Design the chest frame's front wall, which also carries the electronics. Positions are x from the middle and height above its lower edge, in mm.

- Frame, screwed from the front: floor, M5 at x 0 and ±34, height 5; roof, M4 at ±60, 311; shoulder plates, M4 at ±110, 228 and 286.
- Units with M3 screws: graphics ±54, 226 and 286; control ±54, 162 and 186; contactor ±25, 62; resistor ±37, 110; radio ±33, 198; power board ±39, 65 and 159.
- Front covers, 2.9 mm screws from behind: ±66, 278; ±64, 172; ±55, 58; ±24, 24.
- Wires through it: four of 4.3 mm at ±56, 88 and 97, in grommets for 6.5 mm holes; bundles beside the power board at ±54, 112 to 148, and from the waist at 0, 26.

Each shoulder drive gives 80 N m at its peak, shared with a rear wall 76 mm behind. 100 a year.

All the work is in one flat outline and many holes square to it. Laser cutting 7075 plate and then drilling and tapping in a jig is the cheapest way to that.

A shoulder's 80 N m reaches the two walls as 80 / 0.076 = 1.05 kN each, about 0.5 kN for each M4 screw. The 10 mm plate takes this without ribs, and the M3 threads for the units are tapped straight through it, so no nuts are needed behind the electronics.

The outline is 88 mm wide at the floor and 230 mm at the shoulders, just enough to hold the outermost screws, and 315 mm high.

Wires pass in three slots, 16 × 52 mm on each side of the power board and 36 × 20 mm above the floor, and in four 6.5 mm holes. Slots and holes leave room for rubber linings, as a cut edge would chafe the wires. A window of 84 × 72 mm opens onto the graphics unit's base.

CAD program (build123d, mm):

```python
"""Front plate. z counts from the ground under the robot as it stands straight, so the plate's lower edge is at z = 1090. y runs backward, and the front face is at y = -48."""

import math
from types import SimpleNamespace as Sizes
from build123d import *

SHOULDER_X = 183
SHOULDER_Z = 1347
PITCH = {2.5: 0.45, 3: 0.5, 4: 0.7, 5: 0.8, 6: 1, 8: 1.25, 12: 0.75, 16: 1}
CLEAR = {2.5: 2.9, 3: 3.4, 4: 4.5, 5: 5.5, 6: 6.6}
LEAD = 0.5
ARM = Sizes(name="Arm", case=68, pilot=44, nose=2.5, race=11.5, race_r=23, vee=2.4, gear=22, flange=25, ring=33, body=54, spigot=50, back=57, board_z=59, end=67.5,
            bolt=3, bolts=8, bolt_r=30, bolt_seat=7, bolt_length=25, case_dowel=(3, 12), out_bolt=4, out_r=17, out_at=(29, 58, 122, 151), out_thread=9.5, dowel=4, dowel_length=10,
            cup=(43.2, 41.7, 27, 7, 33.5), wave=(26.5, 32.5), wave_seat=18, input_ring=23, input_boss=31, stator=(50, 35, 36, 52), groove=(27, 48.6, 52.6), rotor=(34, 28, 38, 50), iron=50, web=48.5,
            bearing=(15, 24, 5), bearing_name="6802", bearing_z=49, shaft_bore=12, tube=(10, 7.5, 9), tube_z=4, tube_seat=18, tube_bearing=(10, 15, 4), tube_bearing_name="6700",
            rings=(18.5, 20, 26), board=(48, 13), posts=(90, 270), post_r=19.5, lead=(6, 4.4, 4.5), lead_r=20, phases=(1.4, 1.4), pad=(103, 257), inlet=(17.5, 305),
            plug=(13.6, 5), plug_r=22, socket_depth=8.2, plugs={-1: 7.5, 0: 14.8, 1: 10}, cable=4, socket=Sizes(flange=37.5, wall=2.5, floor=73, bottom=78, bolt=4, spots=(11, 10), window=16), ratio=100)
SHOULDER_FACE = 44
WAIST = Sizes(d=80, bore=40, top=1090, spigot=(46, 3), dowel=(10, -32), bolts=[(x, y) for x in (-20, 20) for y in (-25, 25)])
CHEST = Sizes(inner=38, outer=48, floor=1100, roof=(1397, 1405), floor_bolts=(-34, 0, 34), roof_bolts=(-60, 60), shoulder_bolts=(-29, 29))
PACK = Sizes(half=43, z=(1136, 1294), y=(8, 104), lid=96, posts=[(s * x, z) for s in (-1, 1) for x, z in ((16, 1122), (34, 1310))], tabs=(1113, 1324), handle_z=1306, button_z=1150)
BOARD_SLOTS = [((x, 1202), (x, 1238), 16) for x in (-54, 54)]
WAIST_SLOT = ((-8, 1116), (8, 1116), 20)
PACK_GROMMET = (6.5, 4.5, 11)
TRAY_SCREWS = [(x, z) for x in (-52, 52) for z in (1190, 1284)]
FRONT_POSTS = {"chest": [(x, z) for x in (-1, 1) for x, z in ((x * 66, 1368), (x * 64, 1262))], "belly": [(x, z) for x in (-1, 1) for x, z in ((x * 55, 1148), (x * 24, 1114))]}
BACK_POSTS = {"back": [(x, z) for x in (-1, 1) for x, z in ((x * 84, 1350), (x * 64, 1236))], "loin": [(x, z) for x in (-1, 1) for x, z in ((x * 55, 1160), (x * 36, 1114))]}
UNITS = {
    "Control computer": Sizes(y=-CHEST.inner, way=1, at=(0, 1264), size=(100, 24, 72), holes=(108, 24)),
    "Graphics computer": Sizes(y=-CHEST.inner, way=1, at=(0, 1346), size=(100, 34, 90), holes=(108, 60)),
    "Contactor": Sizes(y=-CHEST.inner, way=1, at=(0, 1152), size=(40, 24, 38), holes=(50, 0)),
    "Brake resistor": Sizes(y=-CHEST.inner, way=1, at=(0, 1200), size=(64, 16, 40), holes=(74, 0)),
    "Radio stop": Sizes(y=-CHEST.outer, way=-1, at=(0, 1288), size=(56, 12, 26), holes=(66, 0)),
}
FANS = [(-26, 1358), (26, 1358)]
FAN_LEADS = [(-64, 1358), (64, 1358)]
FAN = Sizes(size=40, t=10, holes=32, sunk=0)
POWER_BOARD = Sizes(w=88, h=104, z=1202, holes=(78, 94), stand=6)
POWER_STUDS = {"minus": (-35, -24), "plus": (-7, -15), "contactor": (7, -15), "bus": (35, -24)}
PACK_WIRE_X = 56
Y = Vector(0, 1, 0)
Z = Vector(0, 0, 1)
CUT = Mode.SUBTRACT
FAR = 400


def outline(points):
    """A flat face through (u, v) corners; a third number rounds that corner."""
    face = Face(Wire.make_polygon([p[:2] for p in points]))
    for u, v, r in (p for p in points if len(p) > 2):
        face = face.fillet_2d(r, [face.vertices().sort_by_distance((u, v, 0))[0]])
    return face if face.normal_at().Z > 0 else -face


def both_ways(points):
    """An outline completed by its mirror image about u = 0."""
    return [*points, *((-p[0], *p[1:]) for p in reversed(points) if p[0])]


def prism(axis, shape, start=-FAR, end=FAR):
    """An outline drawn from the side (X: y, z), the front (Y: x, z) or above (Z: x, y), extruded from start to end."""
    plane = {0: Plane.YZ, 1: Plane.XZ, 2: Plane.XY}[list(axis).index(1)]
    face = outline(shape) if isinstance(shape, list) else shape.face()
    return Solid.extrude((plane * face).translate(axis * start), axis * (end - start))


def rod(d, at, way, length):
    return Solid.make_cylinder(d / 2, length, Plane(at, z_dir=way))


def turned(profile, way=Z, at=(0, 0, 0)):
    """A profile of (radius, distance along way) revolved about way."""
    return Plane(at, z_dir=way) * Solid.revolve(Plane.XZ * outline(profile), 360, Axis.Z)


def disc(r, u=0, v=0):
    return Face(Wire.make_circle(r, Plane((u, v, 0))))


def slot(a, b, width):
    """A round-ended slot between two centres."""
    a, b = Vector(*a), Vector(*b)
    along = (b - a).normalized() * width / 2
    across = Z.cross(along)
    return Face(Wire([Edge.make_line(a - across, b - across), Edge.make_three_point_arc(b - across, b + along, b + across),
                      Edge.make_line(b + across, a + across), Edge.make_three_point_arc(a + across, a - along, a - across)]))


def rounded(u0, u1, v0, v1, r):
    return outline([(u0, v0, r), (u1, v0, r), (u1, v1, r), (u0, v1, r)])


def hole(kind, d, at, way, depth):
    """kind: "drill", "flat" (a counterbore), "sink" (a countersink d across), "ream", "blind ream", "tap", "blind tap" or "seat" (bored, with a lead-in)."""
    return Sizes(kind=kind, d=d, at=Vector(at), way=Vector(way), depth=depth)


def hole_shape(h):
    if h.kind == "blind tap":  # the tap drill goes three pitches further
        core, end = (h.d - PITCH[h.d]) / 2, h.depth + 3 * PITCH[h.d]
        return turned([(0, 0), (h.d / 2, 0), (h.d / 2, h.depth), (core, h.depth), (core, end), (0, end)], h.way, h.at)
    if h.kind == "blind ream":
        return turned([(0, 0), (h.d / 2, 0), (h.d / 2, h.depth), (0, h.depth + .3 * h.d)], h.way, h.at)
    if h.kind == "seat":
        return turned([(0, 0), (h.d / 2 + LEAD, 0), (h.d / 2, LEAD), (h.d / 2, h.depth), (0, h.depth)], h.way, h.at)
    if h.kind == "sink":
        return turned([(0, 0), (h.d / 2, 0), (0, h.d / 2)], h.way, h.at)
    return rod(h.d, h.at, h.way, h.depth)


def drilled(builder, holes):
    """Makes the holes in the piece that is being built. The piece keeps its blank and its list of holes for the machine programs."""
    blank = builder.part
    for kinds in (("seat", "flat", "sink"), ("drill", "ream", "blind ream", "tap", "blind tap")):
        if shapes := [hole_shape(h) for h in holes if h.kind in kinds]:
            add(shapes, mode=CUT)
    builder.part.blank, builder.part.holes = blank, holes
    return builder.part


def mid(d):
    """From a drive's output face to the middle of the ring that holds it."""
    return (d.flange + d.ring) / 2


def unit_screws(at, holes):
    return sorted({(at[0] + x * holes[0] / 2, at[1] + z * holes[1] / 2) for x in (-1, 1) for z in (-1, 1)})


FLOOR_Z, ROOF_Z, SHOULDER_PLATE_X = (WAIST.top + CHEST.floor) / 2, sum(CHEST.roof) / 2, SHOULDER_X - SHOULDER_FACE - mid(ARM)


def chest_bolts():
    """Thread and place of the screws through the front and the rear plate."""
    return [*((5, x, FLOOR_Z) for x in CHEST.floor_bolts), *((4, x, ROOF_Z) for x in CHEST.roof_bolts), *((4, s * SHOULDER_PLATE_X, SHOULDER_Z + z) for s in (-1, 1) for z in CHEST.shoulder_bolts)]


def fan_screws():
    return [(x + s * FAN.holes / 2, z + s * FAN.holes / 2) for x, z in FANS for s in (-1, 1)]


def pack_wire_holes():
    return [(math.copysign(PACK_WIRE_X, x), POWER_BOARD.z + z) for x, z in POWER_STUDS.values()]


def make_chest_plate(s):
    """s: -1 the front plate, which carries the electronics; 1 the rear one, round the battery."""
    c, t, edge = CHEST, CHEST.outer - CHEST.inner, SHOULDER_PLATE_X + 5
    through = lambda kind, d, spots: [hole(kind, d, (x, s * c.outer, z), -s * Y, t) for x, z in spots]
    holes = [h for d, x, z in chest_bolts() for h in through("drill", CLEAR[d], [(x, z)])]
    holes += through("tap", 3, [p for u in UNITS.values() if u.y * s > 0 for p in unit_screws(u.at, u.holes)])
    with BuildPart() as plate:
        add(prism(Y, both_ways([(44, WAIST.top, 3), (69, 1166, 30), (80, 1284, 12), (edge, SHOULDER_Z - 34, 5), (edge, SHOULDER_Z + 34, 5), (98, c.roof[1], 5)]), *sorted((s * c.inner, s * c.outer))))
        if s > 0:
            add([prism(Y, rounded(-PACK.half - 3, PACK.half + 3, PACK.z[0] - 3, PACK.z[1] + 3, 6)), *(prism(Y, disc(18, *p)) for p in FANS)], mode=CUT)
            holes += through("tap", 4, [*BACK_POSTS["back"], *BACK_POSTS["loin"], *PACK.posts]) + through("tap", 3, TRAY_SCREWS + fan_screws())
            holes += through("drill", 6, FAN_LEADS) + through("drill", 7, FRONT_POSTS["chest"] + FRONT_POSTS["belly"])  # a driver reaches the front covers' screws through these
        else:
            add([prism(Y, rounded(-42, 42, 1312, 1384, 8)), *(prism(Y, slot(*way)) for way in (WAIST_SLOT, *BOARD_SLOTS))], mode=CUT)
            holes += through("drill", 3.4, [*FRONT_POSTS["chest"], *FRONT_POSTS["belly"]]) + through("tap", 3, unit_screws((0, POWER_BOARD.z), POWER_BOARD.holes))
            holes += through("drill", PACK_GROMMET[0], pack_wire_holes())
        return drilled(plate, holes)


result = make_chest_plate(-1)
```
